A telescoping arm is driven by 3 mm HMPE cords. Where a cord turns back on itself, it runs round a small wheel. Design that wheel.

- The two runs of the cord are parallel, 12.7 mm apart at their centres.
- Cord tension reaches 207 N, so the wheel carries 414 N.
- Cord speed is 1.3 m/s, about 2,000 rpm.
- It turns on a drawn-cup needle bearing, 3 × 6.5 × 6 mm, which it must hold firmly.
- It sits in a fork with a slot 6.4 mm wide. The slot's floor is 7.3 mm from the wheel's axis.
- The cord must not climb out or be cut.
- Indoor use, with dust and no regular oiling.
- Twelve a year.

The cord's spacing fixes the groove: its floor lies at 4.85 mm radius, which puts the centre of a 3 mm cord at 6.35 mm. The groove has a radius of 1.6 mm, slightly more than the cord's, so it supports the cord without pinching. It is 2.05 mm deep, and the rims of 1.4 mm keep the cord in. Left sharp, the two corners where the groove meets the rims would lie only 0.2 mm from the cord, which flattens under load and could be cut there. So both are rounded to 0.3 mm and polished. The groove's sides still stand straight to 0.25 mm beyond the cord's centre.

A drawn-cup bearing takes its shape from its housing. Between groove and bore only 1.6 mm of wall is left, so I want a stiff metal: 303 stainless, which turns well and needs no coating in the groove. The bore is 6.48 mm, a light press on the 6.5 mm cup.

At 13.8 mm across, the wheel clears the fork's floor by 0.4 mm. Its 6 mm width matches the bearing and leaves 0.2 mm a side. Groove and reamed bore are cut in one chucking, so they run true to each other. Then the wheel is parted off and faced.

The part in CadQuery (millimetres):

```python
"""Sheave."""

import cadquery as cq

CORD_D = 3
SHEAVE_R, SHEAVE_D, SHEAVE_W, SHEAVE_GROOVE = 6.35, 13.8, 6, 1.6
GROOVE_EDGE = 0.3  # radius where the groove meets the rims; polished, to spare the cord
NEEDLE_D = 6.5
NEEDLE_SEAT = NEEDLE_D - 0.02


def lathe_profile(*points):
    """Half a section, as (radius, z), to be revolved about Z."""
    return cq.Workplane("XZ").polyline(points).close()


def sleeve_profile(outside, bore, length, edge=0.3):
    r, b = outside / 2, bore / 2
    return lathe_profile((b, edge), (b + edge, 0), (r - edge, 0), (r, edge), (r, length - edge), (r - edge, length), (b + edge, length), (b, length - edge))


groove = (
    cq.Workplane("XZ")
    .moveTo(SHEAVE_R - CORD_D / 2 + SHEAVE_GROOVE + 1, SHEAVE_W / 2)
    .slot2D(2 + 2 * SHEAVE_GROOVE, 2 * SHEAVE_GROOVE)
    .revolve(360, (0, 0, 0), (0, 1, 0))
)

sheave = (
    sleeve_profile(SHEAVE_D, NEEDLE_SEAT, SHEAVE_W)
    .revolve(360, (0, 0, 0), (0, 1, 0))
    .cut(groove)
    .edges("%CIRCLE")
    .filter(lambda e: abs(e.radius() - SHEAVE_D / 2) < 0.01 and abs(e.Center().z - SHEAVE_W / 2) < SHEAVE_GROOVE + 0.01)
    .fillet(GROOVE_EDGE)
)

result = sheave
```
